A hose mast has to stand on top of a robot's tool bracket, but the bracket's flange plate is too thin to carry its foot. This part gives the foot something to stand on. Positions are from the centre of the tool face, forward and up.

- Flange plate: mild steel, from 0 to 12 forward, its top edge at 87 up and 170 mm wide.
- Mast foot: a round steel socket, 48 mm in diameter, its axis at 4 behind the tool face, welded on.
- Behind, a fixed wrist flange of 88 mm radius begins at -31. Screw heads stand out from it to -25, up to 86 mm from the tool axis. The tab turns past them.
- The hoses pull with up to 50 N, 420 mm above the tool axis.
- 1,000 a year.

A flat plate laid on the flange plate's top edge does it: 50 mm fore and aft, 76 across, 6 thick. Fifty millimetres hold the 48 mm foot with 1 mm to spare each side. Centred on the mast, the tab reaches back to -29, which clears the wrist flange by 2 mm. Its underside at 87 passes 1 mm over the screw heads, so it must be welded flat and without sag.

The hose pull bends it where it leaves the flange plate: 50 N x 0.33 m = 16.5 N m on a section 76 x 6, or 36 MPa. Mild steel S235 bears that and welds readily to both neighbours. The 76 mm width gives long welds along the flange plate.

It is laser-cut, with corners rounded 10 mm because it sweeps round with the tool, and deburred before welding.

The part in build123d (millimetres):

```python
"""Mast tab."""

import math
from collections import namedtuple
from build123d import *

PITCH = {3: 0.5, 4: 0.7, 5: 0.8, 6: 1, 8: 1.25, 10: 1.5, 12: 1.75, 16: 2, 18: 1.5}  # ISO 261; M18 is fine
STOCK = 4  # on the machined faces of castings
LEAD_IN = 0.8  # chamfer at the mouth of a seat
WAYS = {"+X": ((0, 1, 0), (1, 0, 0)), "-X": ((0, 1, 0), (-1, 0, 0)), "+Y": ((1, 0, 0), (0, 1, 0)),
        "-Y": ((1, 0, 0), (0, -1, 0)), "+Z": ((1, 0, 0), (0, 0, 1)), "-Z": ((1, 0, 0), (0, 0, -1))}
DRILL_POINT = {"drill": 140, "ream": 140, "HSS drill": 118}
Flat = namedtuple("Flat", "plane length width height radius", defaults=[2 * STOCK, 0])


def facing(way, x=0, y=0, z=0):
    return Plane((x, y, z), *WAYS[way])


def on(plane, place):
    """The plane that lies at a place in another plane's coordinates."""
    return Plane(plane.location * place)


def turned(profile, plane=Plane.XY, mode=Mode.ADD):
    """Revolves (radius, height) or (radius, height, fillet) corners about the plane's normal."""
    return revolve(Face(outline(on(plane, Rot(90, 0, 0)), profile)), Axis(plane.origin, plane.z_dir), mode=mode)


def tube(d, low, high, bore=0, plane=Plane.XY, mode=Mode.ADD):
    return turned([(bore / 2, low), (d / 2, low), (d / 2, high), (bore / 2, high)], plane, mode)


def outline(plane, points, radius=0):
    """A closed outline on a plane. Corners are rounded by radius, or by their own third number."""
    path = []
    for before, here, after in zip([points[-1], *points], points, [*points[1:], points[0]]):
        r, corner = here[2] if len(here) > 2 else radius, Vector(here[:2])
        a, b = (Vector(before[:2]) - corner).normalized(), (Vector(after[:2]) - corner).normalized()
        half = math.radians(a.get_angle(b)) / 2
        arc = [a * (r / math.tan(half)), (a + b).normalized() * (r / math.sin(half) - r), b * (r / math.tan(half))] if r else [Vector()]
        path.append([plane.from_local_coords(corner + step) for step in arc])
    edges = []
    for here, after in zip(path, [*path[1:], path[0]]):
        edges += [Edge.make_three_point_arc(*here)] if len(here) > 1 else []
        edges.append(Edge.make_line(here[-1], after[0]))
    return Wire(edges)


def oblong(length, width, u=0, v=0):
    return [(u + a * length / 2, v + b * width / 2) for a, b in ((1, 1), (-1, 1), (-1, -1), (1, -1))]


def slab(plane, points, height, radius=0, mode=Mode.ADD):
    return extrude(Face(outline(plane, points, radius)), height, dir=plane.z_dir, mode=mode)


def hole_profile(holes):
    r, depth = holes.d / 2, holes.depth
    if holes.kind == "tap":
        pitch = holes.pitch or PITCH[holes.d]
        core, end = r - pitch / 2, depth + 3 * pitch
        return [(0, 0), (r, 0), (r, -depth), (core, -depth), (core, -end), (0, -end - core * math.tan(math.radians(20)))]
    if holes.island:
        return [(holes.island / 2, 0), (r, 0), (r, -depth), (holes.island / 2, -depth)]
    if holes.kind == "cone":
        return [(0, 0), (r + depth * math.tan(math.radians(30)), 0), (r, -depth), (0, -depth)]
    if holes.kind == "seat":
        return [(0, 0), (r + LEAD_IN, 0), (r, -LEAD_IN), (r, -depth), (0, -depth)]
    return [(0, 0), (r, 0), (r, -depth), (0, -depth - r * math.tan(math.radians(90 - DRILL_POINT.get(holes.kind, 180) / 2)))]


def cutters(feature):
    if isinstance(feature, Flat):
        return [Solid.extrude(Face(outline(feature.plane, oblong(feature.length, feature.width), feature.radius)), feature.plane.z_dir * feature.height)]
    tool = Solid.revolve(Face(outline(Plane.XZ, hole_profile(feature))), 360, Axis.Z)
    return [tool.moved(spot.location) for spot in feature.spots]


def cut(*features):
    """Machines holes and flats into the part that is being built."""
    add([tool for feature in features for tool in cutters(feature)], mode=Mode.SUBTRACT)


Plate = namedtuple("Plate", "plane thick rim holes threads windows", defaults=[(), (), ()])
BRACKET_HALF = 87
RIB = 6
MAST_X = -4
MAST_TAB = Plate(facing("+Z", MAST_X, 0, BRACKET_HALF), RIB, [(*p, 10) for p in oblong(50, 76)])
plate = MAST_TAB

with BuildPart() as part:
    if isinstance(plate.rim, list):
        slab(plate.plane, plate.rim, plate.thick)
    else:
        tube(plate.rim, 0, plate.thick, plane=plate.plane)
    for window in plate.windows:
        slab(plate.plane, window, plate.thick, mode=Mode.SUBTRACT)
    if plate.holes or plate.threads:
        cut(*plate.holes, *plate.threads)

result = part.part
```
